Right half of a toy robot's hollow leg. Datum: seam x 0, y backwards, floor z, mm.
- Foot: 2 mm pin at y -4.5, z 22.2, between cheeks at x ±12.9; leg stands on z 21.7; rails 25.2 apart when folded.
- Spring on that axis, bore 5.1, x -0.8 to -10; presses forward at y -7.9, z 27.4–29.2, with 39 N mm.
- Upper body's tongue: 9.6 thick, half-width 7.2 at z 58, 10.4 at z 65.4; arrives 4 low or aside; 30 N down.
- Magnet beneath: 10 × 5 × 4.
- Latch slide, 2.6 thick, on left half's 2 mm pegs (y -4.3, z 38.2/46.2); its spring, 2.6 wide, at y 2, z 34.3; its finger, y -4.9 to -3.8, stands through the socket's floor to z 59.9, and the tongue presses it 1.9 down.
- Hooks 2.4 wide enter front below z 50.9, back z 43.6–49.
- Left half's 4.2 screw bosses: (-0.6, 28) to x -0.5, (-7.2, 53) to x -4.9.
- Knob pegs 1.5: x -3.3, z 42.3/46.9.
- Cover-spring end: y -8.5, z 56–62.
- 100,000 yearly.

Everything inside can be laid in sideways, so the shell is moulded in ABS and pulled off at the seam. A front slide forms the knob's holes and the panel lines on that face. Walls are 1.5 mm.

A hollow boss round the ankle is both the pin's bearing and the spring's arbor, and a rib above it takes the spring's push.

At the top is the socket. Its mouth flares, three sloping ribs draw the tapered tongue to the middle, and a scoop at the back lifts a tongue that arrives low. A walled box under the socket's floor shuts the magnet in.

This half takes the screw heads. Tubes 6.2 mm across carry them, with a recess that locates the other half's bosses. The upper tube is tied to the magnet's box. Two bosses receive the slide's pegs and guide its side.

A slot in front and a window behind, each 3.3 mm wide across both halves, let the hooks in. A notch at the seam anchors the cover spring.

The part in CadQuery (millimetres):

```python
"""Right leg shell."""

import math
import cadquery as cq


def rect(u0, u1, v0, v1):
    return [(u0, v0), (u1, v0), (u1, v1), (u0, v1)]


def circle(centre, diameter):
    return (*centre, diameter)


WALL = 1.5
DRAFT = 1.0
CORE_DRAFT = 0.6  # bosses, ribs and bores
LINE_WIDTH, LINE_DEPTH = 0.4, 0.25  # engraved panel lines
PLAY = 0.2  # on a diameter that turns
GLUE_PLAY = 0.06
PIN_D = 2.0
PIN_BORE = PIN_D + PLAY
SCREW = dict(d=2.0, length=6, head_d=3.8, head_h=1.66, pilot=1.6, clear=2.2, sink=4.2, boss=4.2)
SCREW_FLOOR, SPIGOT = 1.2, 0.5  # under a screw's head; how far a boss enters its tube
TUBE_D = 6.2
MAGNET_L, MAGNET_W, MAGNET_H = 10, 5, 4
FOOT_TOP = 21.7
ANKLE = (-4.5, 22.2)
KNUCKLE_IN = 12.9
LEG_HALF, LEG_FRONT, LEG_BACK, LEG_TOP = 12.4, -12, 5.7, 65
LEG_FLAT, LEG_CORNER_Y = 10.7, -8.8
LEG_CREASE, LEG_NECK = (LEG_FRONT, 55.8), (-6.6, 61)
LEG_SIDE = [(-13, FOOT_TOP), (-7.8, FOOT_TOP), (-7.2, 20.2), (-5.6, 19.1), (-3.2, 19.1), (LEG_BACK, 21.5), (LEG_BACK, 57), (10, 58),
            (10, 62), (7.5, LEG_TOP), (LEG_NECK[0], LEG_TOP), LEG_NECK, LEG_CREASE, (-13, 55)]
SLOT_HALF, SLOT_TOP = 1.65, 50.9
LEG_LINES = [[(5.4, 56), (5.4, 50.9), (3.2, 49.8)], [(10.5, 49.5), (6.4, 44.7)], [(10.3, 47.6), (6.8, 43.5)], [(8.6, 51.8), (6.8, 49.8), (6.8, 47.3)],
             [(9.2, 42.4), (5.4, 38.4), (5.4, 32.5), (7.7, 33.1), (9.4, 37), (9.2, 42.4)], [(7.7, 39.6), (7, 36.4)],
             [(3.5, 38.6), (3.5, 31.6)], [(1.5, 30.2), (10.3, 30.2)], *[[(x, 28.6), (x, 23.5)] for x in (4, 5.6, 7.2, 8.8)]]
LEG_SIDE_LINES = [[(-8.4, 49.6), (-2.5, 50.1), (4.3, 50.6)], [(-2.5, 50.1), (-2.5, 32)]]
LEG_CORNER_LINE, LEG_CORNER_LINE_Z = [(10.4, -11.8), (12.1, -8.6), (12.1, -8.3), (13, -8.3), (13, -13), (10.4, -13)], (49.3, 49.9)
LOUVRE, LOUVRES, LOUVRE_PITCH = [(-0.6, 33), (3.4, 36), (3.4, 38), (-0.6, 35)], 3, 4.1
LEG_PORT, LEG_PORT_R = rect(0.2, 1.6, 46, 49.2), 0.6
LEG_SCREWS = [((-0.6, 28), 0), ((-7.2, 53), -4.4)]  # place, and x at which the shells meet there
HOOK_WINDOW = (43.6, 49)  # in the leg's back
WAIST_Z, TONGUE_TIP, TONGUE_HALF, TONGUE_DEPTH = 58, 7.2, 10.4, 4.8  # socket floor, and the tapered tongue's half sizes
TONGUE_ROOT, SOCKET_RIBS_Y = 65.4, (-3.3, 0, 3.3)  # the taper draws home a car that comes up to 4 mm aside
SCOOP, SCOOP_HALF = [(5.1, 64.5), (8.8, 68.4), (9.9, 67.4), (6.7, 64)], 5  # lifts the upper car's nose, which hangs up to 4 mm low, into the socket
LEG_ROOM = [(LEG_FRONT + WALL, 15), (LEG_BACK - WALL, 15), (LEG_BACK - WALL, WAIST_Z - 1.2), (-8.8, WAIST_Z - 1.2), (LEG_FRONT + WALL, LEG_CREASE[1] - 0.6)]
HIP_Z, HIP_HOLLOW = 57.4, rect(6.6, 8.6, 59.2, 62)
HIP_DIMPLE = circle((2, 62), 4.2)
SEAT_X = 3.3
SEAT_Z = 44.6
SEAT_PEG_D = 1.5
SEAT_PEG_PITCH = 4.6
SLIDE_TRAVEL = 1.9
LATCH_PEG_D = 2.0
LATCH_BOSS_D = 4.2
CUP_CAP = 0.9
CUP_ROOM = MAGNET_H + 0.1
SOCKET_FLOOR = WAIST_Z - 0.1
MAGNET_Z = SOCKET_FLOOR - CUP_CAP - CUP_ROOM  # floor of the leg's pocket
SLIDE_HALF, SLIDE_FINGER = 1.3, (-4.9, -3.8)
SLIDE_PEGS = [(-4.3, 38.2), (-4.3, 46.2)]
SLIDE_SPRING = (2, 34.3)  # y, and z of its lower end
LATCH_SPRING = dict(wire=0.25, outer=2.6, active_coils=10, free_length=10, fitted_length=6.2, ends="closed")
CANOPY_HINGE = (-11, 62)
RIGHT_ANKLE_SPRING = dict(wire=0.75, radius=3, turns=11, pitch=0.77, fixed=8, moving=7, preload=68)
ANKLE_ARBOR_D = 4.8
CANOPY_SPRING = dict(wire=0.4, radius=2.5, turns=9, pitch=-0.42, fixed=5.6, moving=5.5, preload=40)


def across(axis, level):
    name, origin = {"x": ("YZ", (level, 0, 0)), "y": ("XZ", (0, level, 0)), "z": ("XY", (0, 0, level))}[axis]
    return cq.Workplane(name, origin=origin)


def along(axis, start, end):
    """The signed distance from start to end along the normal of the axis's workplane."""
    return start - end if axis == "y" else end - start


def inset(outline, distance):
    """The polygon with all its sides moved inward, and its corners kept sharp."""
    sides = list(zip(outline, outline[1:] + outline[:1]))
    turn = math.copysign(1, sum(u0 * v1 - u1 * v0 for (u0, v0), (u1, v1) in sides))
    normals = []
    for (u0, v0), (u1, v1) in sides:
        length = math.hypot(u1 - u0, v1 - v0)
        normals.append((turn * (v0 - v1) / length, turn * (u1 - u0) / length))
    moved = []
    for i, (u, v) in enumerate(outline):
        (a, b), (c, d) = normals[i - 1], normals[i]
        k = distance / (1 + a * c + b * d)
        moved.append((u + k * (a + c), v + k * (b + d)))
    return moved


def prism(axis, outline, start, end, lean=0):
    """An extrusion from start to end along the axis, which narrows by the draft angle lean."""
    base, depth = across(axis, start), along(axis, start, end)
    narrowing = abs(depth) * math.tan(math.radians(lean))
    if isinstance(outline, tuple):
        u, v, diameter = outline
        if not lean:
            return base.center(u, v).circle(diameter / 2).extrude(depth)
        way = base.plane.zDir * math.copysign(1, depth)
        cone = cq.Solid.makeCone(diameter / 2, diameter / 2 - narrowing, abs(depth), base.plane.toWorldCoords((u, v, 0)), way)
        return cq.Workplane(obj=cone)
    if not lean:
        return base.polyline(outline).close().extrude(depth)
    near = [base.plane.toWorldCoords((u, v, 0)) for u, v in outline]
    far = [base.plane.toWorldCoords((u, v, depth)) for u, v in inset(outline, narrowing)]
    loops = [near, far]
    for i in range(len(near)):
        loops.append([near[i - 1], near[i], far[i], far[i - 1]])
    faces = [cq.Face.makeFromWires(cq.Wire.makePolygon(loop, close=True)) for loop in loops]
    return cq.Workplane(obj=cq.Solid.makeSolid(cq.Shell.makeShell(faces)))


def rib(axis, outline, tip, root):
    """In a shell's room: a rib or boss that stays standing, and thickens toward its root."""
    return prism(axis, outline, tip, root, -CORE_DRAFT)


def facet(body, inside, a, b, c, wall=0):
    """Slices off what lies beyond the plane through a, b and c."""
    p, q, r = cq.Vector(*a), cq.Vector(*b), cq.Vector(*c)
    normal = (q - p).cross(r - p).normalized()
    normal = normal * math.copysign(1, normal.dot(p - cq.Vector(*inside)))
    return body.cut(cq.Workplane(cq.Plane(origin=p - normal * wall, normal=normal)).rect(600, 600).extrude(100))


def engrave(body, axis, lines, mouth, floor):
    strokes = cq.Sketch()
    for line in lines:
        for (u0, v0), (u1, v1) in zip(line, line[1:]):
            strokes = strokes.push([((u0 + u1) / 2, (v0 + v1) / 2)]).rect(
                math.hypot(u1 - u0, v1 - v0) + LINE_WIDTH / 2, LINE_WIDTH, math.degrees(math.atan2(v1 - v0, u1 - u0)))
    strokes = strokes.reset().clean()
    return body.cut(across(axis, mouth).placeSketch(strokes).extrude(along(axis, mouth, floor)))


def screw_seat(body, axis, centre, seam, outside):
    """The head's side of a screwed joint: counterbore, clearance hole, and the recess that locates the other shell's boss."""
    way = math.copysign(1, outside - seam)
    return (
        body.cut(prism(axis, circle(centre, SCREW["sink"]), seam + way * (SPIGOT + SCREW_FLOOR), outside, -CORE_DRAFT))
        .cut(prism(axis, circle(centre, SCREW["clear"]), seam, outside))
        .cut(prism(axis, circle(centre, SCREW["boss"] + 0.1), seam, seam + way * SPIGOT))
    )


def leg_corners(body, wall):
    """Flat front, and the bevels that run up its corners and on over the slope."""
    inside = (0, 0, 40)
    body = facet(body, inside, (0, LEG_FRONT, 0), (1, LEG_FRONT, 0), (0, LEG_FRONT, 1), wall)
    body = facet(body, inside, (LEG_FLAT, LEG_FRONT, 0), (LEG_FLAT, LEG_FRONT, 1), (LEG_HALF, LEG_CORNER_Y, 0), wall)
    return facet(body, inside, (LEG_FLAT, *LEG_CREASE), (LEG_FLAT + 0.5, *LEG_NECK), (LEG_HALF, LEG_CORNER_Y, LEG_CREASE[1] - 0.8), wall)


def leg_room(inner, magnet_side):
    """The hollow of the shell, with its ribs and bosses left standing."""
    spring_y, spring_z = SLIDE_SPRING
    room = leg_corners(prism("x", LEG_ROOM, 0, inner, CORE_DRAFT), WALL - 0.01)
    room = room.cut(rib("x", circle(ANKLE, ANKLE_ARBOR_D), 0.3, LEG_HALF))  # bearing, and arbor of the ankle spring
    wire_y = ANKLE[0] - RIGHT_ANKLE_SPRING["radius"] - RIGHT_ANKLE_SPRING["wire"] / 2
    room = room.cut(rib("x", rect(LEG_FRONT, wire_y - 0.1, ANKLE[1] + 5.2, ANKLE[1] + 7.2), SLOT_HALF, LEG_HALF))  # the spring's leg bears here
    room = room.cut(rib("x", rect(0.8, LEG_BACK, spring_z - 1.2, spring_z), 0, LEG_HALF))  # seat and guide of the slide's spring
    room = room.cut(rib("x", rect(spring_y - 0.5, LEG_BACK, spring_z - 0.5, spring_z + LATCH_SPRING["fitted_length"] + SLIDE_TRAVEL), SLIDE_HALF + 0.2, LEG_HALF))
    room = room.cut(rib("x", rect(-magnet_side - 1, LEG_BACK, MAGNET_Z - 1, WAIST_Z), 0, LEG_HALF))  # box of the magnet
    # ties the upper screw's tube to that box
    (y, z), seam = LEG_SCREWS[1]
    room = room.cut(rib("x", rect(y, 0, z - 1.6, WAIST_Z), -seam, LEG_HALF))
    for centre in SLIDE_PEGS:
        room = room.cut(rib("x", circle(centre, LATCH_BOSS_D), SLIDE_HALF + 0.15, LEG_HALF))
    for centre, seam in LEG_SCREWS:
        room = room.cut(rib("x", circle(centre, TUBE_D), -seam, LEG_HALF))
    return room


def leg_shell():
    """The left half; it is mirrored into the right half."""
    inner = LEG_HALF - WALL
    magnet_end, magnet_side = MAGNET_L / 2 + 0.1, MAGNET_W / 2 + 0.1
    leg = leg_corners(prism("x", LEG_SIDE, 0, LEG_HALF, DRAFT), 0)
    leg = leg.union(prism("x", rect(LEG_NECK[0], 0, HIP_Z, LEG_TOP), 0, LEG_HALF, DRAFT))  # full width round the socket
    leg = leg.union(prism("x", circle(ANKLE, 5), LEG_HALF, KNUCKLE_IN - 0.15))
    leg = leg.cut(leg_room(inner, magnet_side))
    # Socket for the upper car's tongue, with a lead-in all round and sloping ribs that centre it; it stands on the floor
    deep, wide, over = TONGUE_DEPTH + PLAY, TONGUE_HALF + 0.15, LEG_TOP + 0.2
    socket = [(-deep, SOCKET_FLOOR), (deep, SOCKET_FLOOR), (deep, LEG_TOP - 0.6), (deep + 0.8, over), (-deep - 0.8, over), (-deep, LEG_TOP - 0.6)]
    leg = leg.cut(prism("x", socket, 0, wide, CORE_DRAFT))
    for y in SOCKET_RIBS_Y:
        guide = prism("x", rect(y - 0.6, y + 0.6, HIP_Z, LEG_TOP - 0.4), inner, TONGUE_TIP - 1, CORE_DRAFT)
        leg = leg.union(facet(guide, (inner, 0, WAIST_Z), (TONGUE_TIP + 0.1, 0, WAIST_Z), (TONGUE_TIP + 0.1, 1, WAIST_Z), (TONGUE_HALF + 0.1, 0, TONGUE_ROOT)))
    leg = leg.cut(prism("y", [(wide - 1.3, LEG_TOP - 2), (wide + 0.9, over), (wide - 1.3, over)], PLAY - deep, deep - PLAY))
    leg = leg.union(prism("x", SCOOP, 0, SCOOP_HALF, DRAFT))
    leg = leg.cut(prism("x", rect(SLIDE_FINGER[0] - 0.1, SLIDE_FINGER[1] + 0.2, WAIST_Z - 2, WAIST_Z + 1), 0, SLIDE_HALF + 0.2))
    leg = leg.cut(prism("x", rect(-magnet_side, magnet_side, MAGNET_Z, MAGNET_Z + CUP_ROOM), 0, inner, 0.5))
    leg = leg.union(prism("x", rect(-0.5, 0.5, MAGNET_Z - 0.3, MAGNET_Z + CUP_ROOM + 0.3), magnet_end, inner + 0.3, -CORE_DRAFT))
    leg = leg.cut(prism("x", HIP_HOLLOW, 0, inner, CORE_DRAFT))
    leg = leg.cut(prism("x", rect(LEG_FRONT - 1, LEG_FRONT + WALL + 0.1, 15, SLOT_TOP), 0, SLOT_HALF))
    leg = leg.cut(prism("x", rect(LEG_BACK - WALL - 0.1, LEG_BACK + 1, *HOOK_WINDOW), 0, SLOT_HALF))  # the chassis hook enters here
    leg = leg.cut(prism("x", circle(ANKLE, PIN_BORE - 0.05), KNUCKLE_IN, 0, -CORE_DRAFT))
    for step in (-1, 1):
        peg = circle((SEAT_X, SEAT_Z + step * SEAT_PEG_PITCH / 2), SEAT_PEG_D + GLUE_PLAY)
        leg = leg.cut(prism("y", peg, LEG_FRONT, LEG_FRONT + WALL + 0.3))
    leg = engrave(leg, "y", LEG_LINES, LEG_FRONT - 1, LEG_FRONT + LINE_DEPTH)
    leg = engrave(leg, "x", LEG_SIDE_LINES, LEG_HALF, LEG_HALF - LINE_DEPTH)
    leg = leg.cut(prism("z", LEG_CORNER_LINE, *LEG_CORNER_LINE_Z))
    for k in range(LOUVRES):
        leg = leg.cut(prism("x", [(y, z + k * LOUVRE_PITCH) for y, z in LOUVRE], LEG_HALF, LEG_HALF - 0.4))
    leg = leg.cut(prism("x", LEG_PORT, LEG_HALF, LEG_HALF - 0.5).edges("|X").fillet(LEG_PORT_R))
    for centre, seam in LEG_SCREWS:
        leg = screw_seat(leg, "x", centre, -seam, LEG_HALF)
    for centre in SLIDE_PEGS:
        leg = leg.cut(prism("x", circle(centre, LATCH_PEG_D + 0.15), 0, 6, CORE_DRAFT))
    leg = leg.cut(prism("x", HIP_DIMPLE, LEG_HALF, LEG_HALF - 0.7))
    wire_y = CANOPY_HINGE[0] + CANOPY_SPRING["radius"] + CANOPY_SPRING["wire"] / 2
    return leg.cut(prism("x", rect(wire_y - 1, wire_y + 0.02, WAIST_Z - 2, CANOPY_HINGE[1]), 0, 1.3))  # anchors the canopy spring's fixed leg


result = leg_shell().mirror("YZ")
```
